At each end of a pelvis frame, two 16 mm guide rods and a 16 mm spindle need a support that also shuts the frame's end. It stands on the front of a 300 mm high, 10 mm thick back plate. Heights from that plate's lower edge are 20 mm for the lower rod, 228 mm for the spindle and 281 mm for the upper rod, all 27 mm ahead of its face; M5 screws come through it at 9, 31, 217 and 289 mm. A leg carriage on the rods leaves 18 mm of width. The leg's 280 N·m peak torque reaches the rods as a couple. The upper rod must be held fast, and a ball handle with an M6 stud 13 mm long is wanted at the bottom. Eighty a year.

Over the 261 mm between the rods, 280 N·m becomes 1.07 kN on each. A plate 16 mm thick fits the 18 mm available and bears on a rod at 1,073 / (16 × 16) = 4.2 MPa, which 6061-T6 takes easily.

One piece, 47 × 300 mm, holds all three bores, so their spacing comes from a single set-up. Only the upper bore is close, at 16.03 mm. A 2.7 mm slit runs from it to the front edge, and an M5 screw from above pinches it shut. The other two bores are 16.1 mm, so small errors in the frame don't bind rod or spindle.

The ball handle's M6 thread runs up into the lower bore, and its stud secures that rod. Threads for the back plate are 12 mm deep, more than twice their diameter, to suit aluminium.

The model, in CadQuery:

```python
"""End plate."""

import cadquery as cq

PITCH = {3: 0.5, 4: 0.7, 5: 0.8, 6: 1, 8: 1.25, 10: 1.5, 12: 1.75}
TAP_DRILL = {3: 2.5, 4: 3.3, 5: 4.2, 6: 5, 8: 6.8, 10: 8.5, 12: 10.2}
CLEAR = {3: 3.4, 4: 4.5, 5: 5.5, 6: 6.6, 8: 9, 10: 11, 12: 13.5}
HIP_HEIGHT = 1158
UPPER_ROD, SPINDLE_AT, LOWER_ROD = (318, HIP_HEIGHT + 128), (318, HIP_HEIGHT + 75), (318, HIP_HEIGHT - 133)
GUIDE_ROD = 16
BACK_PLATE_X = 345
BACK_PLATE_Z = (1005, 1305)
LUG = 16
LUG_FRONT = 298
UPPER_LUG_SCREWS = (1222, 1294)
LOWER_LUG_SCREWS = (1014, 1036)
PINCH_SCREW = (304.5, BACK_PLATE_Z[1])
LUG_SLIT = 2.7


def holes(diameter, points):
    """Through holes along z."""
    return cq.Workplane("XY").pushPoints(points).circle(diameter / 2).extrude(LUG, both=True)


def tap(size, places, depth):
    """Blind threads, with the core hole running on under the tap."""
    thread = places.circle(size / 2).extrude(depth)
    core = places.circle(TAP_DRILL[size] / 2).extrude(depth + 2 * PITCH[size])
    return thread.union(core)


def lug_slit():
    return (
        cq.Workplane("XY")
        .center(*UPPER_ROD)
        .moveTo(-14, 0)
        .rect(22, LUG_SLIT)
        .extrude(LUG, both=True)
    )


def make_end_plate():
    """Shuts the frame's end, outboard of the leg carriage at its widest setting, and carries both rods and the spindle.

    Drawn in side view, x to the back and y up: the back plate's face is at x = 345, its lower edge at y = 1005.
    """
    low, high = BACK_PLATE_Z
    plate = (
        cq.Workplane("XY", origin=(LUG_FRONT, low, -LUG / 2))
        .rect(BACK_PLATE_X - LUG_FRONT, high - low, centered=False)
        .extrude(LUG)
        .edges("<X and <Y").fillet(10)
        .edges("<X and >Y").fillet(1.5)
    )
    pinch = cq.Workplane("XZ", origin=(*PINCH_SCREW, 0))
    lug_screws = cq.Workplane("ZY", origin=(BACK_PLATE_X, 0, 0)).pushPoints(
        [(0, y) for y in UPPER_LUG_SCREWS + LOWER_LUG_SCREWS]
    )
    return (
        plate
        .cut(holes(GUIDE_ROD + 0.03, [UPPER_ROD]))
        .cut(holes(GUIDE_ROD + 0.1, [SPINDLE_AT, LOWER_ROD]))
        .cut(lug_slit())
        .cut(pinch.circle(CLEAR[5] / 2).extrude(PINCH_SCREW[1] - UPPER_ROD[1]))
        .cut(tap(5, pinch, 31))
        .cut(cq.Workplane("XZ", origin=(*LOWER_ROD, 0)).circle(6 / 2).extrude(21))
        .cut(tap(5, lug_screws, 12))
    )


result = make_end_plate()
```
